A carrying handle pulls on a cabinet panel of only 1.21 mm steel. Design the piece that goes behind the panel and keeps it from buckling round the handle's feet.

The handle is held by two M5 screws at 121 mm centres on a level line, put in from inside; their heads are 9.5 mm across and 3.7 mm high. Its feet touch the panel over a height of 8 mm. The hand lifts with up to 148 N, 18.5 mm out from the panel's outer face.

The panel is flat for at least 90 mm each side of the middle, and for 45 mm above and below the screws. Behind it, a tank's foam insulation stands 6.7 mm from the panel's inner face. The space is dry apart from some condensation. There are two handles on each bath and 2,000 baths a year, so 4,000 pieces.

The lift puts a moment of 148 × 18.5 = 2.7 N m into the panel. The feet press at their upper edges, 4 mm above the screws, so alone the thin sheet would see a couple of 2,738 / 4, or about 680 N. A plate 60 mm high bears on the panel at its lower edge, 34 mm from there, which brings the couple down to about 80 N.

The plate is 150 mm long, so it reaches 14.5 mm past each screw. It is 1.52 mm thick. With a 3.7 mm screw head on it, it takes 5.2 mm of the 6.7 mm before the insulation.

A flat blank needs no tool of its own: it is laser-cut from galvanised sheet, whose zinc stands up to condensation without painting. The two holes are 5.5 mm, which gives M5 screws 0.25 mm of play all round to find the handle's threads. The corners are rounded to 4 mm.

The part in CadQuery (millimetres):

```python
"""Handle backing."""

import cadquery as cq

HEAVY = 1.52
HANDLE_L = 132
HANDLE_LEG = 11
HANDLE_XS = (-(HANDLE_L - HANDLE_LEG) / 2, (HANDLE_L - HANDLE_LEG) / 2)
BACKING_L, BACKING_H = 150, 60  # spreads a handle's moment over the panel

backing = (
    cq.Workplane("XY")
    .rect(BACKING_L, BACKING_H)
    .extrude(HEAVY)
    .edges("|Z")
    .fillet(4)
    .faces(">Z")
    .workplane(origin=(0, 0, HEAVY))
    .pushPoints([(x, 0) for x in HANDLE_XS])
    .hole(5.5)
)

result = backing
```
